An underwater vehicle hangs from its armoured tether, or on deck from a hinged bail. One part at the top of its lifting gear must take either load: 30 kN.

Datum: centre of the underside; z up.

- Two pillars stand below, at x = ±62, with M12 threads in their ends.
- The tether, 21 mm across, comes from above and leaves downward along the axis. A protective sleeve, 28 mm across, covers it above and ends 5 mm inside this part. Its armour wires are to be spread and potted here.
- The bail's two eyes stand opposite each other, on a line turned 60° from the pillars. Their inner faces are 167 mm apart and 34 mm across. Each eye is 32.5 mm thick. They turn on shoulder screws, 20 mm across and 60 mm long in the shoulder, with an M16 × 1.5 thread 20 mm long.
- The bail must swing freely.
- Sea water and rough handling.
- Needed each year: 12.

The potting wants a cone that narrows toward the pull. The bore tapers from 48 mm at the underside to 32 mm at z = 90, then runs straight to z = 120, where its rounded upper edge begins. At 30 kN the resin bears on a ring of π × (24² − 16²) = 1,005 mm², so about 30 MPa; a proof load must confirm it.

I turn the body from duplex 2205 bar: a disc 170 mm across and 60 mm thick, with a tapered neck up to z = 130 that guides the tether. A sharp upper edge on its bore would cut into sleeve and tether when they lean on it, so that edge is rounded to a 10 mm radius. Two flats, 166 mm apart, give the bail's eyes 0.5 mm a side. On a 170 mm disc each flat is 37 mm wide, enough for a 34 mm eye.

The shoulder screws sit 26 mm deep in 20.1 mm bores: 15,000 / (20 × 26) = 29 MPa on average, but the eyes pull from outside, 30 mm from the middle of that seat. If the thread takes no share, the mouth sees 29 × (1 + 6 × 30 / 26) = 230 MPa. 316 bar yields at about 205 MPa and would be too weak there; hence the duplex 2205, which yields at 450 MPa, 1.96 times what the mouth sees. It is slower to turn, which matters little for 12 a year, and stands sea water better than 316. About 9 mm of metal remains between the threaded holes and the cone.

CAD program (build123d, mm):

```python
"""Tether socket."""

import math
from build123d import *

PILLAR_R = 62
SOCKET_D, SOCKET_FLATS, SOCKET_T, SOCKET_LENGTH = 170, 166, 60, 130
BAIL_TURN = 60
TRUNNION_SEAT = 26  # its mouth sees 230 MPa, so the bar is duplex 2205
PIN = 20
Z = Vector(0, 0, 1)
ON_BASE = (Align.CENTER, Align.CENTER, Align.MIN)
CUT = Mode.SUBTRACT
SIDES = (-1, 1)


def polar(r, degrees, z=0):
    return Vector(r * math.cos(math.radians(degrees)), r * math.sin(math.radians(degrees)), z)


def frame(origin, z=Z, x=None):
    return Location(Plane(Vector(origin), x_dir=x, z_dir=z))


def sketch(plane, corners):
    """A closed outline through corners (u, v) or (u, v, radius)."""
    with BuildSketch() as flat:
        with BuildLine():
            Polyline([c[:2] for c in corners], close=True)
        make_face()
        for c in corners:
            if len(c) > 2 and c[2]:
                fillet(flat.vertices().sort_by_distance((c[0], c[1], 0))[0], c[2])
    return plane * flat.face()


def oblong(u0, u1, v0, v1, r=0):
    return [(u0, v0, r), (u1, v0, r), (u1, v1, r), (u0, v1, r)]


def centred(w, h, r=0):
    return oblong(-w / 2, w / 2, -h / 2, h / 2, r)


def pad(plane, corners, depth, mode=Mode.ADD):
    extrude(sketch(plane, corners), depth, dir=plane.z_dir, mode=mode)


def pocket(plane, corners, depth):
    pad(plane, corners, depth, CUT)


def turned(corners, mode=Mode.ADD):
    """Revolves an outline of (radius, z) about z."""
    revolve(sketch(Plane.XZ, corners), Axis.Z, mode=mode)


def bosses(points, way, d, length, mode=Mode.ADD):
    with Locations(*[frame(p, way) for p in points]):
        Cylinder(d / 2, length, align=ON_BASE, mode=mode)


def holes(points, way, d, depth):
    bosses(points, way, d, depth, CUT)


r = SOCKET_D / 2
with BuildPart() as socket:
    turned([(24, 0), (r, 0, 3), (r, SOCKET_T, 3), (49, SOCKET_T), (38, SOCKET_LENGTH, 6), (16, SOCKET_LENGTH, 10), (16, 90)])  # the armour is potted in the cone; the tether leans on the rounded edge
    holes([(s * PILLAR_R, 0, 0) for s in SIDES], Z, 13.5, SOCKET_T)
    for angle in (BAIL_TURN, BAIL_TURN + 180):
        flat = Plane(polar(SOCKET_FLATS / 2, angle, SOCKET_T / 2), x_dir=Z, z_dir=polar(1, angle))
        pocket(flat, centred(2 * SOCKET_T, r), r)
        holes([flat.origin], -flat.z_dir, PIN + 0.1, TRUNNION_SEAT)
        holes([flat.origin], -flat.z_dir, 16, TRUNNION_SEAT + 26)

result = socket.part
```
